We need 500 a year of the cap that closes the front of an electric cylinder and guides its rod. Take the barrel's front face as zero, forward positive.

The barrel is 45 mm square with a 32 mm bore. It has M4 threads on 35 x 18 mm and a 3.05 mm pin hole 19.3 mm beside the axis. The rod is 20 mm. It runs in a bought bush, 23 mm outside and 10 long, behind a bought wiper, 26 x 3. A polyurethane ring, 29 x 21 x 4, stops the piston; its face must stand at -7.

The cap lies in a channel 46 mm wide, whose floor is 23 mm below the axis. The rod's front joint comes back to +13 in normal running, when it must stay outside the wiper, and to +11 when the piston meets a like ring at the barrel's rear. When the cylinder is sold alone, customers bolt a flange here with four M5 on 34 mm square.

In a jam the piston presses the ring with 2,300 N. A falling load of 4 J squeezes it by 1.6 mm. Dust must stay out.

The rod bush must be concentric with the barrel, so spigot, bush seat and ring recess are cut in one set-up. The cap is milled from 6061-T6 bar and anodised.

The plate is 45 mm square and 8 thick. A 31.97 mm spigot enters the barrel by 4 mm. The ring sits in a recess 1 mm deep in its end, which puts the ring's face at -7 and leaves 3 mm proud to compress. The 23 mm bush seat runs from -3 to +7. Ahead of it, a 1 mm lip separates bush and wiper.

A boss, 30 mm across and 3 high, holds the wiper and ends at +11, 2 mm short of the rod's joint in normal running. When the piston meets the rear ring, the joint stops at the boss's edge; only a jam or a falling load, which squeezes that ring by about 0.8 or 1.6 mm, takes it under. The M4 heads are sunk 4.5 mm beside the boss; each screw takes 2,300/4 = 575 N in a jam. A falling load stops with about 2 x 4 J/1.6 mm = 5,000 N, or 1,250 N a screw; an M4 in A2-70 stainless yields at about 3,950 N. Four M5 threads in the corners take a customer's flange. A pin pressed into the rear face fixes the angle.

The model, in build123d:

```python
"""Front cap."""

import math
from build123d import *

LEAD_IN = 0.5  # chamfer on the spigot and the bush seat, and the pin hole's extra drilled depth
EDGE = 0.3  # broken edges
SPIGOT_PLAY = 0.03  # taken off each centring spigot
DRILL_ANGLE = 140
CLEARANCE = {3: 3.4, 4: 4.5, 5: 5.5, 6: 6.6}
DOWEL_D = 3
DOWEL_DRILL = 2.8
DOWEL_HOLE = 4.5
DOWEL_R = 19.3  # from the axis to the pin beside it
BARREL_W = 45
BARREL_R = 2.5
BORE = 32
CAP_SCREW, CAP_SCREWS_X, CAP_SCREWS_Y, CAP_SINK_D, CAP_SINK = 4, 35, 18, 7.5, 4.5
CORNER_SCREW, CORNER_HOLES = 5, 34
FRONT_CAP_T, BOSS_D, BOSS_H, WIPER_D = 8, 30, 3, 26
FRONT_SPIGOT_L, ROD_BUSH_D, ROD_BUSH_L, LIP_BORE, WIPER_L = 4, 23, 10, 21, 3
BUMPER_SEAT_D, BUMPER_SINK = 29.2, 1  # the recess in the spigot for the polyurethane ring
UP = (Align.CENTER, Align.CENTER, Align.MIN)
DOWN = (Align.CENTER, Align.CENTER, Align.MAX)


def grid(width, height):
    """The four corners of a centred hole pattern."""
    return [(sx * width / 2, sy * height / 2) for sx, sy in ((-1, -1), (1, -1), (1, 1), (-1, 1))]


FRONT_DOWEL = (DOWEL_R, 0)
CAP_SCREWS = grid(CAP_SCREWS_X, CAP_SCREWS_Y)
CORNERS = grid(CORNER_HOLES, CORNER_HOLES)


def facing(way, x=0, y=0, z=0):
    """A place on a piece's face that looks that way."""
    turn = {"front": (0, 0, 0), "rear": (180, 0, 0), "top": (-90, 0, 0), "bottom": (90, 0, 0), "left": (0, 90, 0)}[way]
    return Location((x, y, z), turn)


def drill_point(d):
    return d / 2 / math.tan(math.radians(DRILL_ANGLE / 2))


def turned(*outline):
    """A solid of revolution about z from (diameter, z) points."""
    with BuildPart() as body:
        with BuildSketch(Plane.XZ):
            Polygon(*[(d / 2, z) for d, z in outline], align=None)
        revolve(axis=Axis.Z)
    return body.part


def blind_hole(d, depth, drill, drilled):
    """A tapped or reamed hole down from z = 0, with the rest of its drilled hole and the drill's point."""
    return turned((0, 0), (d, 0), (d, -depth), (drill, -depth), (drill, -drilled), (0, -drilled - drill_point(drill)))


def dowel_hole(d=DOWEL_D):
    return blind_hole(d, DOWEL_HOLE, DOWEL_DRILL, DOWEL_HOLE + LEAD_IN)


def rims(part, d, *levels):
    """The circular edges of that diameter at those heights."""
    return [e for e in part.edges().filter_by(GeomType.CIRCLE) if abs(2 * e.radius - d) < 1e-3 and any(abs(e.arc_center.Z - z) < 1e-3 and abs(e.center().Z - z) < 1e-3 for z in levels)]


spigot, top = BORE - SPIGOT_PLAY, FRONT_CAP_T + BOSS_H
with BuildPart() as cap:
    with BuildSketch():
        RectangleRounded(BARREL_W, BARREL_W, BARREL_R)
    extrude(amount=FRONT_CAP_T)
    chamfer(cap.faces().filter_by(Plane.XY).edges(), EDGE)
    Cylinder(spigot / 2, FRONT_SPIGOT_L, align=DOWN)
    Cylinder(BOSS_D / 2, top, align=UP)
    Hole(LIP_BORE / 2)
    with Locations((0, 0, -FRONT_SPIGOT_L)):
        Cylinder(BUMPER_SEAT_D / 2, BUMPER_SINK, align=UP, mode=Mode.SUBTRACT)
        Cylinder(ROD_BUSH_D / 2, BUMPER_SINK + ROD_BUSH_L, align=UP, mode=Mode.SUBTRACT)
    with Locations((0, 0, top)):
        Cylinder(WIPER_D / 2, WIPER_L, align=DOWN, mode=Mode.SUBTRACT)
    chamfer(rims(cap, spigot, -FRONT_SPIGOT_L) + rims(cap, ROD_BUSH_D, BUMPER_SINK - FRONT_SPIGOT_L), LEAD_IN)
    chamfer(rims(cap, BOSS_D, top) + rims(cap, WIPER_D, top) + rims(cap, BUMPER_SEAT_D, -FRONT_SPIGOT_L), EDGE)
    with Locations(*[(x, y, FRONT_CAP_T) for x, y in CAP_SCREWS]):
        CounterBoreHole(CLEARANCE[CAP_SCREW] / 2, CAP_SINK_D / 2, CAP_SINK)
    with Locations(*CORNERS):  # for a flange or foot, when the cylinder is sold without its guide
        Hole(CORNER_SCREW / 2)
    with Locations(facing("rear", *FRONT_DOWEL)):
        add(dowel_hole(), mode=Mode.SUBTRACT)

result = cap.part
```
